Background: a pool robot crawls over tiles, liner and concrete, on floors and up walls, on one endless track a side. There is no tensioner.

- Two toothed wheels, 284 mm apart, carry the track. Each has 26 teeth with tips at radius 58.2 and a rim at 55.4. A tooth is 3.6 wide at the tip and 4.6 at the rim.
- From the track's middle plane, an inner flange of radius 58.2 begins 17.2 inboard, and a cap of radius 57 begins 17 outboard. They may guide the track.
- The robot's side wall stands 19.6 inboard.
- The pool floor lies 65 below the axles.
- The front wheel drives at 28 rpm with 3 N m, at times 5.6 N m, both ways.
- The track must go on by hand with the caps off.
- Chlorine, salt, sun, water to 35 °C.
- 40,000 a year.

With no tensioner, the track must keep itself tight, grip wet tile and stay in step with the wheels. TPU stretches, wears well and can be injection moulded as a closed loop.

It is moulded for a 280 mm wheel distance. Fitted at 284 mm it stretches by about 1 %, which puts some 28 N into each run through a belt 3 mm thick and 38 mm wide. The drive's 3 N m makes a difference of 50 N between the runs, just less than the 56 N they hold together. At 5.6 N m one run goes slack for a moment. This holds for a new track only: TPU relaxes under a steady stretch, and once 11 % of the tension is gone, one run goes slack at 3 N m too. From then on the teeth alone keep the track in step, which a track aged on its wheels has yet to show at 5.6 N m, both ways.

There are 66 inner teeth, 2.8 mm high and 7.5 mm wide at the root, spaced so that one enters each gap of the wheel. They end 16.4 mm from the middle, so flange and cap keep the track on its wheels. Behind each tooth stands a 4 mm lug for grip, which brings the outside to radius 65. Lugs and teeth taper from the middle, where the mould parts, to both edges.

CAD program (build123d, mm):

```python
"""Track. x along the robot, y up, z = 0 in the middle of its width."""

from build123d import *

DRAFT = 0.6  # degrees, on the belt's inner and outer faces
AXLE_X = 142
TRACK_IN, TRACK_OUT = 168, 206
BELT_R, BELT_T = 58, 3  # inside radius on the wheels, thickness
RUN_PITCHES, WHEEL_TEETH = 20, 26
BELT_SPAN = 2 * AXLE_X - 4  # between the free belt's bends: on the wheels it is stretched by 1 %, to about 28 N in each run
LUG_PHASE = 0.25  # pitches by which the lugs lead the top of the wheel
LUG_H, LUG_W = 4, (4.2, 2.8)
BELT_TOOTH_H, BELT_TOOTH_W, BELT_TOOTH_Y = 2.8, (8, 6), (170.4, 203.4)
CUT = Mode.SUBTRACT


def outline(points, grow=0):
    """A face through corners (u, v) or (u, v, radius), grown all round."""
    face = Face(Wire.make_polygon([p[:2] for p in points]))
    face = face if face.normal_at().Z > 0 else Face(Wire.make_polygon([p[:2] for p in points[::-1]]))
    for u, v, *r in points:
        if r and r[0]:
            face = face.fillet_2d(r[0], [face.vertices().sort_by_distance((u, v, 0))[0]])
    return Face(face.outer_wire().offset_2d(grow, kind=Kind.INTERSECTION)) if grow else face


def ruled(*faces):
    return Solid.make_loft([face.outer_wire() for face in faces], ruled=True)


def belt_places():
    """A place for each lug on the belt's inner face, x pointing outward, round the track's middle."""
    pitch, out = BELT_SPAN / RUN_PITCHES, []
    for half in (0, 180):
        out += [Rot(0, 0, half) * Pos(BELT_SPAN / 2 - (k + LUG_PHASE) * pitch, BELT_R) * Rot(0, 0, 90) for k in range(RUN_PITCHES)]
        out += [Rot(0, 0, half) * Pos(-BELT_SPAN / 2, 0) * Rot(0, 0, 90 + (k + LUG_PHASE) * 360 / WHEEL_TEETH) * Pos(BELT_R, 0) for k in range(WHEEL_TEETH // 2)]
    return out


half = (TRACK_OUT - TRACK_IN) / 2
tooth_half = min(abs(y - TRACK_IN - half) for y in BELT_TOOTH_Y)
bar = lambda r0, r1, w, z, less: Pos(0, 0, z) * outline([(r0, less - w[0] / 2), (r1, less - w[1] / 2), (r1, w[1] / 2 - less), (r0, w[0] / 2 - less)])
lug = ruled(*(bar(BELT_T - 1, BELT_T + LUG_H - drop, LUG_W, z, less) for z, drop, less in
              ((-half, 2, 0.3), (2.5 - half, 0.2, 0.18), (0, 0, 0), (half - 2.5, 0.2, 0.18), (half, 2, 0.3))))
tooth = ruled(*(bar(1, less - BELT_TOOTH_H, BELT_TOOTH_W, z, less) for z, less in ((-tooth_half, 0.17), (0, 0), (tooth_half, 0.17))))
with BuildPart() as track:
    with BuildSketch():
        SlotCenterToCenter(BELT_SPAN, 2 * (BELT_R + BELT_T))
        SlotCenterToCenter(BELT_SPAN, 2 * BELT_R, mode=CUT)
    extrude(amount=half, both=True, taper=DRAFT)
    add([place * solid for place in belt_places() for solid in (lug, tooth)])

result = track.part
```
